On a fixed 1.5 mm pin in a servo's grease-filled gear room turns a pinion that takes 0.22 N m at stall from the wheel fixed on it, and drives a 41-tooth wheel of module 0.3, shifted in by 0.4 module, 7.8 mm away. Two fixed faces 4.25 mm apart bound it along the pin. From the lower one, the plate of its own wheel fills 0.2 to 1.5 mm and the driven teeth lie from 1.8 to 4.05 mm. The yearly need is 20,000.

Eleven teeth of module 0.3 follow from the centre distance. Shifted out by 0.4 module they escape undercutting, and have a root circle of 2.79 mm. Over a 1.52 mm bore that leaves 0.63 mm of rim, enough for case-hardening 16MnCr5 without hardening it through. The tips are topped to 4.08 mm for the same reason.

The blank is turned from bar and hobbed from end to end. Its lower 1.45 mm is turned down to 3.6 mm, and these shortened teeth press into a matching hole in the wheel, so the torque goes over by shape. The shoulder above them sets the wheel's height.

A length of 4.15 mm gives 0.1 mm of end play. The bore is reamed to size.

CAD program (build123d, mm):

```python
"""Second pinion."""

import math
from build123d import *

STAGES = [(0.3, 8, 39, 0.03), (0.3, 11, 41, 0.02), (0.3, 11, 41, 0.02), (0.4, 11, 33, 0.015)]  # 0.3 is the finest hob
SHIFT, PRESSURE_ANGLE = 0.4, 20  # pinions are shifted out, wheels in
CENTRE_PIN = (2.0, 13)
SECOND_PIN = (1.5, 9)
GEAR_PLAY = 0.02
PINION_TIP = {0: 3.14, 1: 4.08, 2: 4.08, 3: 5.44}  # topped, so that the tips keep a soft core
PINION_LENGTH = {0: 1.8, 1: 2.75, 2: 4.15, 3: 5.7}
PINION_CHAMFER = {1: 0.25, 2: 0.1, 3: 0.1}
STUB_D = {1: 3.6, 2: 3.6, 3: 4.8}  # the turned-down teeth that go into the wheel
STUB_LENGTH = {1: 1.0, 2: 1.45, 3: 1.35}
GEAR_CHAMFER = 0.1


def polar(radius, degrees):
    return radius * math.cos(math.radians(degrees)), radius * math.sin(math.radians(degrees))


def toothed(z, module, teeth, shift, thinning, outside):
    """Involute teeth at height z, the first on +X."""
    pitch_r, alpha = module * teeth / 2, math.radians(PRESSURE_ANGLE)
    base_r, root_r, tip_r = pitch_r * math.cos(alpha), pitch_r + module * (shift - 1.25), outside / 2
    thickness = module * (math.pi / 2 + 2 * shift * math.tan(alpha)) - thinning

    def half_tooth(r):
        roll = math.acos(min(base_r / r, 1))
        return math.degrees(thickness / 2 / pitch_r + math.tan(alpha) - alpha - math.tan(roll) + roll)

    foot_r, step = root_r + module / 4, 360 / teeth
    start_r = max(base_r, foot_r)
    flank = [start_r + (tip_r - start_r) * (k / 4) ** 1.5 for k in range(5)]
    with BuildLine(mode=Mode.PRIVATE) as tooth:
        for side in (-1, 1):
            Spline(*[polar(r, side * half_tooth(r)) for r in flank])
            if start_r > foot_r:
                Line(*[polar(r, side * half_tooth(r)) for r in (foot_r, start_r)])
        CenterArc((0, 0), tip_r, -half_tooth(tip_r), 2 * half_tooth(tip_r))
        ThreePointArc(polar(foot_r, half_tooth(foot_r)), polar(root_r, step / 2), polar(foot_r, step - half_tooth(foot_r)))
    with BuildSketch(Plane.XY.offset(z)) as outline:
        make_face([edge.rotate(Axis.Z, k * step) for k in range(teeth) for edge in tooth.edges()])
    return outline.sketch


def pinion_teeth(n, outside):
    module, teeth, _, thinning = STAGES[n]
    return toothed(0, module, teeth, SHIFT, thinning, outside)


def turned(points, x=0.0):
    """A half section of (diameter, z) points about the upright axis at x."""
    with BuildSketch(Plane.XZ) as section:
        Polygon(*[(x + d / 2, z) for d, z in points], align=None)
    return section.sketch


def pinion_bore(n):
    return (SECOND_PIN if n == 2 else CENTRE_PIN)[0] + GEAR_PLAY


def pinion_outline(n):
    """Half section of a pinion's blank, from its stub end."""
    tip, stub, length, c = PINION_TIP[n], STUB_D[n], PINION_LENGTH[n], PINION_CHAMFER[n]
    return [(stub - 2 * GEAR_CHAMFER, 0), (stub, GEAR_CHAMFER), (stub, STUB_LENGTH[n]), (tip, STUB_LENGTH[n]), (tip, length - c), (tip - 2 * c, length)]


n = 2

bore, length, c = pinion_bore(n), PINION_LENGTH[n], GEAR_CHAMFER
with BuildPart() as gear:
    revolve(turned([(bore, c), (bore + 2 * c, 0), *pinion_outline(n), (bore + 2 * c, length), (bore, length - c)]), Axis.Z)
    extrude(pinion_teeth(n, PINION_TIP[n] + 0.02), length, mode=Mode.INTERSECT)

result = gear.part
```
